Please design the wall between a fume extractor's air chambers and its front cable bay. No process air may reach the bay. Datum: chamber-side face x 0, bay toward +x; y 0 at mid-width, positive to the left seen from the bay; z 0 under the floor, mm.
- Floor: top z 1.9; 5.5 holes x 12, y ±90, ±270. Rims to z 28, inner faces y ±366.89, inside bend radius 3.
- Deck: underside z 354.79; 4.1 holes x 12, y ±45, ±135, ±225, ±315. Skirts down to z 286, inner faces y ±367.58, inside bend radius 1.21.
- Side panels: inner faces y ±368.79, without holes.
- Bulkhead flange on the chamber face: 4.1 holes z 98.5, same y as the deck's.
- Foam linings cover much of the chamber face.
- Three stiffeners, 20 wide, on the bay face: y 0, ±180, z 80 to 350.
- M12 cable gland: y 338, z 37.

With the hose blocked, 12 kPa acts above the bulkhead (z 111). 300 a year.

At a blocked hose the wall is pushed toward the chamber with 738 × 244 mm × 12 kPa = 2.2 kN, and every edge must seal. It is 1.21 mm DC01, laser cut and bent, and powder coated after the stiffeners are spot welded on.

All flanges turn into the bay. That leaves the chamber face flat for the foam linings.

The top and bottom flanges are 24 mm wide, with their holes on the middle line. The bottom one has 6.4 mm holes for pressed-in M5 nuts, so the screws go in from under the floor. The 16 mm side flanges have no holes. Sealant bonds them to the side panels and closes that joint.

The sheet is stepped to leave 0.25 mm beside the floor's rims and the deck's skirts. Side flanges fill the height between the two, from z 30 to 284. The gaps, the bend reliefs and the corners beside the top and bottom flanges are open as bent. Once the base is together, a bead of sealant 8 mm wide and 4 mm thick must shut them, down both corners on the chamber side, above and below the bulkhead. The top and bottom flanges are bedded in sealant too. The gland's hole is 12.2 mm.

CAD program (FreeCAD, mm):

```python
"""Front bay wall.

Seen from the bay, x runs to the right (the brief's -y), y up from the floor's top (the brief's z 1.9)
and z into the bay (the brief's x). The height constants count from the ground, 128 below the brief's z 0.
"""

import FreeCAD as App
import Part
from FreeCAD import Vector
import math

SHEET = 1.21  # 18 gauge
HEAVY = 1.9  # 14 gauge, the floor
BEND = 2 * SHEET
FLOOR_R = 3  # inside bend radius of the floor, which the bottom flange clears
RELIEF = 2
SEAM = 0.25  # gap beside the floor's rims and the deck's skirts, shut with polyurethane sealant
FLANGE = 24
NARROW = 16  # side flanges, and the length of the hole cutters
RIVET_HOLE = 4.1
CLINCH_HOLE = {3: 4.2, 4: 5.4, 5: 6.4}
SIDE_PLAY = 0.2
BASE_W = 740
BASE_Z, DECK_Z = 128, 484
SIDE_Y = BASE_W / 2
IN_Y = SIDE_Y - SHEET
FLOOR_TOP, DECK_UNDER = BASE_Z + HEAVY, DECK_Z - SHEET
DECK_SKIRT = 70
FLOOR_RIM = 28
POST_Z = (BASE_Z + FLOOR_RIM + 2, DECK_Z - DECK_SKIRT - 2)  # upright flanges, between floor rim and deck skirt
BULKHEAD_RIVET_Z = 226.5
CROSS_RIVET_Y = (-270, -90, 90, 270)
TIGHT_RIVET_Y = range(-315, 316, 90)  # in the seams that hold the vacuum
LINK_CABLE_D = 5
LINK_GLAND = (12, 15, 20, LINK_CABLE_D)
WALL_GLAND_Y = 338
LINK_GLAND_Z = 165
SIGNS = (-1, 1)
X, Y, Z = Vector(1, 0, 0), Vector(0, 1, 0), Vector(0, 0, 1)


def web(width, top_width, height, low, high):
    """The flat of the wall, with reliefs at the ends of the side flanges."""
    root = IN_Y - BEND
    slot = root - SHEET / 2
    r = RELIEF / 2

    def side(s):
        """The edges of one side, from the bottom up."""
        def line(*corners):
            return Part.makePolygon([Vector(s * x, y, 0) for x, y in corners]).Edges

        def relief(y):
            return Part.Arc(Vector(s * slot, y - r, 0),
                            Vector(s * (slot - r), y, 0),
                            Vector(s * slot, y + r, 0)).toShape()

        return [
            *line((width / 2, BEND), (width / 2, low - RELIEF), (slot, low - RELIEF)),
            relief(low - r),
            *line((slot, low), (root, low), (root, high), (slot, high)),
            relief(high + r),
            *line((slot, high + RELIEF), (top_width / 2, high + RELIEF), (top_width / 2, height - BEND)),
        ]

    bottom = Part.makeLine(Vector(-width / 2, BEND, 0), Vector(width / 2, BEND, 0))
    top = Part.makeLine(Vector(top_width / 2, height - BEND, 0), Vector(-top_width / 2, height - BEND, 0))
    outline = Part.Wire([bottom, *side(1), top, *reversed(side(-1))])
    return Part.Face(outline).extrude(Z * SHEET)


def fold(start, out, width, leg):
    """A bend toward +z and a flat leg; start is the middle of the bend line, out the way out of the sheet."""
    along = Z.cross(out)

    def at(x, z):
        return start - along * (width / 2) + out * x + Z * z

    def bend(r):
        c = r * math.sqrt(0.5)
        return Part.Arc(at(0, BEND - r), at(c, BEND - c), at(r, BEND)).toShape()

    end = BEND + leg
    flat = Part.makePolygon([at(BEND, BEND), at(BEND, end), at(BEND - SHEET, end), at(BEND - SHEET, BEND)])
    root = Part.makeLine(at(0, SHEET), at(0, 0))
    section = Part.Face(Part.Wire([bend(BEND), *flat.Edges, bend(BEND - SHEET), root]))
    return section.extrude(along * width)


def side_flanges(low, high):
    """The flanges by which a cross wall meets both side panels."""
    return [fold(Vector(s * (IN_Y - BEND), (low + high) / 2, 0), X * s, high - low, NARROW - BEND)
            for s in SIGNS]


def holes(points, axis, d):
    """Cutters for fasteners that bear at these points."""
    return [Part.makeCylinder(d / 2, NARROW, p - axis * (NARROW / 2), axis) for p in points]


height, width = DECK_UNDER - FLOOR_TOP, 2 * (IN_Y - HEAVY - SEAM)
low, high = (z - FLOOR_TOP for z in POST_Z)

wall = web(width, 2 * (IN_Y - SHEET - SEAM), height, low, high)
flanges = side_flanges(low, high)
flanges.append(fold(Vector(0, BEND, 0), -Y, width - 2 * FLOOR_R, FLANGE - BEND))
flanges.append(fold(Vector(0, height - BEND, 0), Y, 2 * (IN_Y - BEND - SEAM), FLANGE - BEND))
wall = wall.multiFuse(flanges).removeSplitter()

bulkhead_rivets = [Vector(x, BULKHEAD_RIVET_Z - FLOOR_TOP, SHEET) for x in TIGHT_RIVET_Y]
deck_top_rivets = [Vector(x, DECK_Z - FLOOR_TOP, FLANGE / 2) for x in TIGHT_RIVET_Y]
wall_screws = [Vector(x, BASE_Z - FLOOR_TOP, FLANGE / 2) for x in CROSS_RIVET_Y]
link_gland = Vector(-WALL_GLAND_Y, LINK_GLAND_Z - FLOOR_TOP, SHEET)

cutters = holes(bulkhead_rivets, Z, RIVET_HOLE)
cutters += holes(deck_top_rivets, Y, RIVET_HOLE)
cutters += holes(wall_screws, Y, CLINCH_HOLE[5])
cutters += holes([link_gland], Z, LINK_GLAND[0] + SIDE_PLAY)

result = wall.cut(Part.makeCompound(cutters))
Part.show(result)
```
